The equipment hatch of a survey boat closes on a moulded plastic rim that is neither flat nor stiff. This part gives the lid a true face to seal on.

- Datum: boat's centre line, y aft; all points are mirrored.
- Lid outline: (236, -124), (277, 30), (277, 490), (236, 596), corner radii 22, 250, 250, 22 mm. The opening's edge runs 52 mm inside it.
- Below: a soft gasket and the rim, with M6 threads at (54, -93), (162, -93), (228, -34), (247, 75), (247, 175), (247, 285), (247, 410), (233, 520), (54, 565), (162, 565).
- Above: a soft seal and the lid, held by M6 hand knobs at (108, -93), (247, 25), (247, 225), (247, 470), (108, 565).
- Nothing may stand up into the upper seal.
- Salt spray, IP65, daily opening. 30 a year.

The frame has to bridge a yielding rim and still offer two flat faces. A ring cut from 6 mm aluminium plate does that without a forming tool. It is laser cut, then powder coated against salt.

The ring takes the lid's outline and the full 52 mm land, so both seals bear across most of its width and the opening loses nothing.

Twenty 6.6 mm holes match the rim's threads. They are countersunk to 13.6 mm, which keeps the screw heads out of the upper seal. The countersink is 3.5 mm deep, leaving 2.5 mm of plate under it.

Ten 8.7 mm holes take clinch nuts for the knobs. The plate is too thin to give a daily-used M6 thread a long life in aluminium; a steel nut pressed in from below solves that, and the knob pulls it tighter into the plate.

CAD program (CadQuery, mm):

```python
"""Hatch frame."""

import cadquery as cq

SIDES = (1, -1)  # port, starboard
CLEAR = {3: 3.4, 4: 4.5, 5: 5.5, 6: 6.6, 8: 9}  # clearance holes, ISO 273 medium
SINK = {3: 6.8, 4: 9.1, 5: 11.3, 6: 13.6}  # countersinks for ISO 10642
CLINCH_HOLE = {4: 5.4, 5: 6.4, 6: 8.7}
PLATE = 6
HATCH = [(236, -124), (277, 30), (277, 490), (236, 596)]  # port half of the lid's outline
HATCH_LAND = 52  # from that outline to the opening
KNOBS = [(108, -93), (247, 25), (247, 225), (247, 470), (108, 565)]
END_SCREW_X, SIDE_SCREW_Y, CORNER_SCREWS = (54, 162), (75, 175, 285, 410), [(228, -34), (233, 520)]  # on both sides of each knob they hold the coaming up to the gasket
FRAME_SCREWS = [*((x, y) for _, y in (KNOBS[0], KNOBS[-1]) for x in END_SCREW_X), *((KNOBS[2][0], y) for y in SIDE_SCREW_Y), *CORNER_SCREWS]


def both(points):
    """Points of the port side with their mirror images; one on the centre line stands once."""
    return [(side * x, y) for x, y in points for side in SIDES if x or side > 0]


def outline(half):
    """A closed outline from its port half."""
    return [*half, *((-x, y) for x, y in reversed(half))]


def hatch_plate(inset):
    """A plate with the lid's outline, moved in and rounded at the corners."""
    profile = cq.Workplane("XY").polyline(outline(HATCH)).close()
    if inset:
        profile = profile.offset2D(-inset)
    return (
        profile.extrude(PLATE)
        .edges("|Z").edges("<Y or >Y").fillet(max(22 - inset, 20))
        .edges("|Z").edges("<X or >X").fillet(max(250 - inset, 20))
    )


def hatch_ring(outer, inner):
    return hatch_plate(outer).cut(hatch_plate(inner))


frame = (
    hatch_ring(0, HATCH_LAND)
    .copyWorkplane(cq.Workplane("XY", origin=(0, 0, PLATE)))
    .pushPoints(both(KNOBS))
    .hole(CLINCH_HOLE[6])
    .pushPoints(both(FRAME_SCREWS))
    .cskHole(CLEAR[6], SINK[6], 90)
)

result = frame
```
